Two fingers of a cup gripper face each other, turned 180° about its axis. With the jaws open, x runs outward from that axis, y is up and z runs forward from the jaw post's end face. The post covers x -7 to 27 and y 10 to 17, and has M4 threads at x -2 and 22, y 13.5. A soft pad 146 x 10 mm sits on the plane x = 46, centred on y 0, z 154. The cup's axis is at z 209, where the grip is 10 N. A cup sensor with M2 screws at z 214 and 222 sits outside one finger. Each jaw closes by 16 mm, and the roots must pass each other. The cup stands deep in a dispenser opening 150 mm wide. Up to 8,000 are needed a year.

The post is off to one side and the cup is in the middle, so the finger is a deep root that steps over to a slim blade. The root lies between y 2.5 and 22.5, which leaves 5 mm to the other finger's root as they pass.

The blade is 10 mm thick and 12 mm high, centred on y 0, and ends at z 228. At its start, 137 mm from the cup, 10 N gives 1,370 N mm, or 7 MPa. Its bending adds about 0.12 mm at the cup. Wide radii lead from root to blade.

Two M4 screws, 24 mm apart, sit in 8 mm counterbores with 17 mm of metal under their heads. The grip pulls the more loaded one with about 70 N.

Both fingers have the sensor's M2 threads, so one part serves both sides. It is milled from 6061-T6 flat bar, outline first, then tumbled.

The part in build123d (millimetres):

```python
"""Finger. The jaw post's end face, from which the brief measures z, is at z = 60 here."""

from build123d import *

BODY_W = 64
BODY_H = 48
POST_Y = 13.5
FINGER_ROOT, FINGER_KNEE, FINGER_TIP, BLADE_X, BLADE_H, ROOT_Y = 60, 132, 288, (46, 56), 12, (2.5, 22.5)
FINGER_HEEL, FINGER_SCREWS, FINGER_SEAT = -8, (-2, 22), 77
EYE_Z = FINGER_TIP - 2
EYE_SCREWS = (-4, -12)
CLEARANCE = {2: 2.4, 3: 3.4, 4: 4.5, 5: 5.5, 6: 6.6, 8: 9}
CUT = Mode.SUBTRACT


def discs(places, d, z=0, plane=Plane.XY):
    """Circles of diameter d at height z: holes, bosses and pins start from these."""
    with BuildSketch(plane.offset(z)) as pattern:
        with Locations(*places):
            Circle(d / 2)
    return pattern.sketch


def finger_plan():
    """Seen from above: x across, and z along the tool."""
    inner, outer = BLADE_X
    with BuildSketch() as plan:
        Polygon((FINGER_HEEL, FINGER_ROOT), (38, FINGER_ROOT), (outer, 78), (outer, FINGER_TIP), (inner, FINGER_TIP), (inner, 105), (FINGER_HEEL, 82), align=None)
        fillet(plan.vertices().sort_by_distance((inner, 105))[0], 38)
        fillet(plan.vertices().sort_by_distance((outer, 78))[0], 20)
    return plan.sketch


def finger_side():
    """Seen from the side: y up, and z along the tool. The blade steps down to the gripper's middle."""
    (low, high), half = ROOT_Y, BLADE_H / 2
    with BuildSketch() as side:
        Polygon((low, FINGER_ROOT), (high, FINGER_ROOT), (high, 97), (half, FINGER_KNEE), (half, FINGER_TIP), (-half, FINGER_TIP), (-half, 122), (low, 100), align=None)
        fillet([v for v in side.vertices() if FINGER_ROOT < v.Y < FINGER_TIP], 30)
    return side.sketch


screws = [(x, POST_Y) for x in FINGER_SCREWS]
with BuildPart() as finger:
    extrude(Plane.XZ * finger_plan(), amount=BODY_H, both=True)
    extrude(Plane.YZ * finger_side(), amount=2 * BODY_W, both=True, mode=Mode.INTERSECT)
    extrude(discs(screws, CLEARANCE[4], FINGER_ROOT), amount=FINGER_SEAT - FINGER_ROOT, mode=CUT)
    extrude(discs(screws, 8, FINGER_SEAT), amount=30, mode=CUT)
    extrude(discs([(0, EYE_Z + z) for z in EYE_SCREWS], 2, BLADE_X[1], Plane.YZ), amount=-4, mode=CUT)

result = finger.part
```
